Design the bearing piece on which a stabilising leg swings. The leg is a steel box tube, 120 mm high and 60 mm wide with 4 mm walls. It turns about a vertical pin between two fixed plates.

- Pin: 24.7 mm diameter, steel.
- Tube: a 40 mm hole through its top and bottom walls, on the pin's axis.
- Plates: 130 mm apart, with the tube midway between them. The lower plate's pin hole is a slot, 4 mm longer on the side away from the jack when the leg is swung out, so that the pin can lean with the leg.
- The unloaded leg must be free to lean 1.75 degrees, because a safety switch relies on that droop.
- A jack 477 mm from the pin pushes the leg upward with up to 6.5 kN.
- The leg is swung by hand at each set-up, often dirty and without grease.
- Quantity: 600 a year.

The jack's push reaches the fixed plates as a bending couple on the pin and as 6.5 kN upward on the bush's end face. One long bush through both tube walls handles both, and it ties the walls together where the 40 mm holes weaken them.

Length is the critical size. Leaning 1.75 degrees, a 128 mm bush takes up 129.1 mm between the plates, so 0.9 mm of the 130 remains. It stands 4 mm proud of the tube at each end, so its faces rub on the plates and the tube's don't. The end face carries about 11 MPa.

It is turned from S355, which welds to the tube. The outside is 39.8 mm to slip into the holes. The bore is drilled and reamed to 25 mm, 0.3 mm over the pin, so that dirt doesn't seize it. Chamfers of 0.8 mm at all four corners ease the pin in and keep the ends from digging into the plates.

CAD program (build123d, mm):

```python
"""Hinge bush."""

from build123d import *

BASE_H = 130
HINGE_D = 25
BOSS_D = 40
BUSH_END_PLAY = 2


def outline(points, plane=Plane.XY):
    """A polygon. A third figure rounds that corner, or chamfers it if it is negative."""
    area = sum(a[0] * b[1] - a[1] * b[0] for a, b in zip(points, points[1:] + points[:1]))
    with BuildSketch(plane) as sketch:
        Polygon(*[p[:2] for p in (points if area > 0 else points[::-1])], align=None)
        for x, y, size in (p for p in points if len(p) == 3):
            corner = sketch.vertices().sort_by_distance((x, y, 0))[0]
            fillet(corner, size) if size > 0 else chamfer(corner, -size)
    return sketch.sketch


def half_section(*points):
    """The (radius, z) outline of a turned piece. A third figure chamfers that corner, or rounds it if it is negative."""
    return outline([(p[0], p[1], -p[2]) if len(p) == 3 else p for p in points], Plane.XZ)


r, half = BOSS_D / 2 - 0.1, (BASE_H - BUSH_END_PLAY) / 2
with BuildPart() as p:
    revolve(half_section((HINGE_D / 2, -half, 0.8), (r, -half, 0.8), (r, half, 0.8), (HINGE_D / 2, half, 0.8)), Axis.Z)

result = p.part
```
